Two folding blades are to be fixed to a drone's motor. The yoke sits on the motor and carries both blade pivots. Datum: the motor's axis and top face.

- Motor: a 4 mm spigot, 3 mm high, and two M3 threads, 6 mm deep, at y = ±6, for M3×8 button-head screws.
- Blade pivots: x = ±14.5. Each is a shoulder screw, 4 mm in diameter and 10 mm long, with 4 mm of M3 thread.
- On the yoke each shoulder carries a blade root 6 mm thick and 12 mm across, a spring washer 0.6 mm high, and a 2 mm strap that ties both screws together.
- The blades fold back across the yoke, over the motor screws.
- Loads at 7,500 rpm: 530 N outward from each blade, 28 N thrust, 0.6 N m.
- 160 a year.

The shoulder's length settles the seat. Blade root, washer and strap take 8.6 of its 10 mm, so the last 1.4 mm stands in a 4 mm seat in the yoke. The screw is tightened on the seat's floor, and the blade stays free to turn.

Yoke and strap share the blade's pull, and the yoke takes about 290 N of the 530 N. On 4 × 1.4 mm of seat that is 52 MPa, which 6061 bears easily.

A thickness of 5.5 mm leaves 4.1 mm for the screw's thread below the seat. The motor screws sit in 2.7 mm counterbores: their heads lie 1 mm below the surface, out of the folding blades' way, and 5.2 mm of thread enters the motor.

The arms are 11 mm wide, and a 21 mm disc in the middle surrounds the counterbores. All holes and the outline are milled in one set-up, which keeps the pivots true to the motor's axis; then the yoke is faced to thickness.

The part in FreeCAD (millimetres):

```python
"""Propeller yoke."""

import FreeCAD as App
import Part
from FreeCAD import Vector
from math import sqrt

M3_CLEAR = 3.2
SHAFT_D = 4
PROP_SCREW_Y = 6
YOKE_T, YOKE_W, YOKE_DISC, YOKE_SINK_D, YOKE_SINK, BLADE_X, BLADE_ROOT, STRAP_T = 5.5, 11, 21, 6, 2.7, 14.5, 6, 2
BLADE_PIN_D = 4
BLADE_PIN_L = 10
WAVE_GAP = 0.6
UP = Vector(0, 0, 1)
SIDES = (-1, 1)


def holes(d, depth, points):
    """Cutters that go down from the top of the yoke."""
    return [Part.makeCylinder(d / 2, depth, Vector(x, y, YOKE_T - depth)) for x, y in points]


PROP_SCREWS = [(0, s * PROP_SCREW_Y) for s in SIDES]
BLADE_PIVOTS = [(s * BLADE_X, 0) for s in SIDES]
STRAP_Z = YOKE_T + BLADE_ROOT + WAVE_GAP
BLADE_PIN_SEAT = YOKE_T + BLADE_PIN_L - STRAP_Z - STRAP_T


def make_plan():
    """A round-ended strip and a disc, with fillets where they meet."""
    half_w, disc_r, fillet_r = YOKE_W / 2, YOKE_DISC / 2, 3.5

    # The fillet touches the strip's side and the disc from outside
    center_y = half_w + fillet_r
    center = Vector(sqrt((disc_r + fillet_r) ** 2 - center_y ** 2), center_y, 0)
    on_strip = Vector(center.x, half_w, 0)
    on_disc = center * (disc_r / (disc_r + fillet_r))
    middle = center + ((on_strip - center) + (on_disc - center)).normalize() * fillet_r

    def left(p):
        return Vector(-p.x, p.y, 0)

    end = Vector(BLADE_X, half_w, 0)
    half = [
        Part.Arc(Vector(BLADE_X, -half_w, 0), Vector(BLADE_X + half_w, 0, 0), end).toShape(),
        Part.LineSegment(end, on_strip).toShape(),
        Part.Arc(on_strip, middle, on_disc).toShape(),
        Part.Arc(on_disc, Vector(0, disc_r, 0), left(on_disc)).toShape(),
        Part.Arc(left(on_disc), left(middle), left(on_strip)).toShape(),
        Part.LineSegment(left(on_strip), left(end)).toShape(),
    ]
    other_half = [e.rotated(Vector(0, 0, 0), UP, 180) for e in half]
    return Part.Face(Part.Wire(half + other_half))


def make_propeller_yoke():
    """Each blade's screw stands with its shoulder in a seat, and is tightened on the seat's floor."""
    part = make_plan().extrude(UP * YOKE_T)
    cutters = holes(SHAFT_D, YOKE_T, [(0, 0)])
    cutters += holes(M3_CLEAR, YOKE_T, PROP_SCREWS)
    cutters += holes(3, YOKE_T, BLADE_PIVOTS)
    cutters += holes(YOKE_SINK_D, YOKE_SINK, PROP_SCREWS)
    cutters += holes(BLADE_PIN_D, BLADE_PIN_SEAT, BLADE_PIVOTS)
    for cutter in cutters:
        part = part.cut(cutter)
    return part.removeSplitter()


result = make_propeller_yoke()
Part.show(result)
```
